- Setting screw in a gripper jaw: turning it shifts a small switch cam, 6 mm long with an M3 x 0.5 thread, over at least 12 mm. It must not creep under the jaw's shocks.
- Datum: floor of its bearing hole in the jaw, z along the axis.
- Bearing hole: Ø2.6, from z = 0 to 4.7.
- From there to the jaw's end at z = 31.5 the spindle lies in an open groove. The groove's floor is 1.4 mm below the axis up to z = 8.7, and 2.8 mm below it from there on.
- A nylon tip, Ø1.5, presses in from the side at z = 2.4. It is all that holds the spindle in and brakes it.
- The fitter has a 1.5 mm hexagon key and reaches only the jaw's end. Nothing may stand out there.
- Quantity: 3,000 a year.

The spindle is plain 3 mm C45 bar, cut to 31 mm so that it ends 0.5 mm inside the jaw. Threaded rod won't do: an M3 thread is only about 2.39 mm across at its root, so turning it down to 2.5 mm would leave a spiral in the journal. Both ends are turned, the thread is cut from the outer end, the socket is broached and the part is blackened.

The first 9.5 mm are a plain 2.5 mm journal. It turns in the bearing hole, and it also clears the shallow part of the groove, where an M3 thread would rub on the floor. The M3 thread takes the outer 20 mm, which gives a 6 mm cam 14 mm of travel.

A groove 1.6 mm wide, turned down to 1.7 mm, sits at z = 2.4. The nylon tip drops into it, so one screw both keeps the spindle from moving along its axis and adds drag against creeping. The hexagon socket is 2 mm deep over a drilled pilot, which gives the broach's chips somewhere to go.

CAD program (OpenSCAD, mm):

```openscad
// Cam spindle. Threaded spindle with a grooved journal and a hexagon socket; origin at the journal's end.

$fn = 96;

DRILL_POINT = 140;
GUIDE_L = 102;
SPINDLE_SUNK = 0.5;
SPINDLE_D = 3;
SPINDLE_L = 31;
SPINDLE_KEY = 1.5;
SPINDLE_SOCKET = 2;
SPINDLE_PILOT = [1.55, 2.8, 0.1];   // for the socket's broach: diameter, depth of the full diameter, chamfer at the mouth
JOURNAL_D = 2.5;
JOURNAL_L = 9.5;
// the cam screw's nylon tip presses in this groove: it keeps the spindle in and brakes it
BRAKE_Y = 21.9;
BRAKE_D = 1.7;
BRAKE_W = 1.6;
JAW_END_Y = GUIDE_L / 2;
SPINDLE_TIP_Y = JAW_END_Y - SPINDLE_SUNK - SPINDLE_L;
eps = 0.01;

// A drilled hole down from the origin, with a chamfered mouth and the drill's point.
module bore(hole) {
    r = hole[0] / 2;
    depth = hole[1];
    lead = hole[2];
    rotate_extrude()
        polygon([
            [0, eps], [r + lead, eps], [r + lead, 0], [r, -lead], [r, -depth],
            [0, -depth - r / tan(DRILL_POINT / 2)]
        ]);
}

module hexagon(across_flats) {
    circle(r = across_flats / 2 / cos(30), $fn = 6);
}

module profile() {
    r = SPINDLE_D / 2;
    journal = JOURNAL_D / 2;
    lead = SPINDLE_D / 10;
    difference() {
        polygon([
            [0, 0], [journal - lead, 0], [journal, lead], [journal, JOURNAL_L], [r, JOURNAL_L],
            [r, SPINDLE_L - lead], [r - lead, SPINDLE_L], [0, SPINDLE_L]
        ]);
        translate([BRAKE_D / 2, BRAKE_Y - SPINDLE_TIP_Y - BRAKE_W / 2])
            square([r, BRAKE_W]);
    }
}

module spindle() {
    difference() {
        rotate_extrude() profile();
        translate([0, 0, SPINDLE_L])
            bore(SPINDLE_PILOT);
        translate([0, 0, SPINDLE_L - SPINDLE_SOCKET])
            linear_extrude(SPINDLE_SOCKET + eps)
                hexagon(SPINDLE_KEY);
    }
}

spindle();
```
